A round tail lamp has to face straight back from a robot's sloping shell, and this pod fills the gap. Zero is the centre of the lamp's seat, with the axis level. The lamp's metal holder is 68 mm across and has a 59.6 mm spigot 2 mm long. The shell is 2.5 mm ABS. It crosses the axis about 31 mm ahead of the seat, leans 40 degrees from upright with its top away from the lamp, and falls away some 6 degrees toward the robot's right. A 25 mm hole, drilled square to the shell, lies at that crossing for the lamp's 3 mm lead. Hands may push on the lamp with 100 N. It is out in the rain, and 120 are made a year.

The far end must match a surface that slopes two ways, so I print this in PA12 powder, then fill and paint it. No tool would pay at 120 a year.

The pod is a tube 66 mm outside with 3 mm walls. Cut to the shell, it is only about 7 mm long at the bottom and about 64 mm at the top. The mouth is bored to 60 mm for the lamp holder's spigot.

A floor, 4 mm thick along the lamp's axis, follows the shell and gives roughly 4,000 mm² for adhesive, so a push of 100 N, even sideways at the lamp, loads the bond with less than 0.2 MPa. The pod could slide while the adhesive cures. A 24.6 mm pilot, 3 mm long and square to the shell, therefore drops into the 25 mm hole and centres it; the fitter still has to turn it until its mouth faces straight back. The pilot's 18 mm bore is wide because the lead passes it at a slant.

The model, in CadQuery:

```python
"""Right tail lamp pod, drawn standing on end: z = 0 is the lamp's seat, and z points out of the mouth, which is straight back on the robot; y is the robot's up, and x its right."""

import math
import cadquery as cq

CREASE_Y = 287
CROWN = 22
SECTION_Z = 100
PROFILE = [(1.005, 0), (0.998, 0.2), (0.968, 0.46), (0.854, 0.7), (0.574, 0.895), (0.2, 0.992), (0, 1),
           (-0.2, 0.979), (-0.563, 0.873), (-0.829, 0.709), (-0.957, 0.489), (-0.998, 0.2), (-1.005, 0)]
FLANK = (CREASE_Y, -584, 543, 492)
TAIL_LAMP = (522, 210, 352)
POD_D = 66
POD_WALL = 3
POD_FLOOR, POD_PILOT, PILOT_BORE = 4, 25, 18  # the pilot stands square to the shell, and the lead passes it aslant


def pierce(solid):
    """Where the z axis leaves a solid for the last time, as a plane whose normal points out of it."""
    ray = cq.Edge.makeLine(cq.Vector(0, 0, -500), cq.Vector(0, 0, 100))
    spot = max(ray.intersect(solid).Vertices(), key=lambda v: v.Z)
    face = min(solid.Faces(), key=lambda f: f.distance(spot))
    normal = face.normalAt(spot.Center())
    return cq.Plane(spot.toTuple(), normal=normal if normal.z > 0 else normal * -1)


def body_section(y, nose, tail, top):
    run = [0]
    for (a, b), (c, d) in zip(PROFILE, PROFILE[1:]):
        run.append(run[-1] + math.hypot(1.4 * (c - a), d - b))
    points = [cq.Vector((nose + tail) / 2 + u * (tail - nose) / 2, y, SECTION_Z + w * (top - SECTION_Z)) for u, w in PROFILE]
    line = cq.Edge.makeSpline(points, parameters=run)
    return cq.Wire.assembleEdges([line, cq.Edge.makeLine(line.endPoint(), line.startPoint())])


def hood(wall=0):
    """The middle of the body, from crease to crease, crowned at nose and tail; with wall, the room inside."""
    _, nose, tail, top = FLANK
    stations = [(k * CREASE_Y / 2, CROWN * (1 - k * k / 4)) for k in range(-2, 3)]
    return cq.Solid.makeLoft([body_section(y, nose - bulge + wall, tail + bulge - wall, top - wall) for y, bulge in stations])


lamp_place = cq.Location(cq.Plane.named("YZ", TAIL_LAMP))

shell = hood(0.04).moved(lamp_place.inverse)  # bedded on the sanded shell
pilot = pierce(hood().moved(lamp_place.inverse))

room = (
    cq.Workplane("XY", origin=(0, 0, -125))
    .circle(POD_D / 2 - POD_WALL)
    .extrude(130)
    .cut(shell.moved(cq.Location((0, 0, POD_FLOOR))))
)
mouth = cq.Workplane("XY").circle(POD_D / 2 - POD_WALL).extrude(-2.5)
spigot = cq.Workplane(pilot).workplane(offset=-3).circle((POD_PILOT - 0.4) / 2).extrude(5)
pilot_bore = cq.Workplane(pilot).workplane(offset=-5).circle(PILOT_BORE / 2).extrude(10)

result = (
    cq.Workplane("XY")
    .circle(POD_D / 2)
    .extrude(-120)
    .cut(room)
    .cut(mouth)
    .cut(shell)
    .union(spigot)
    .cut(pilot_bore)
)
```
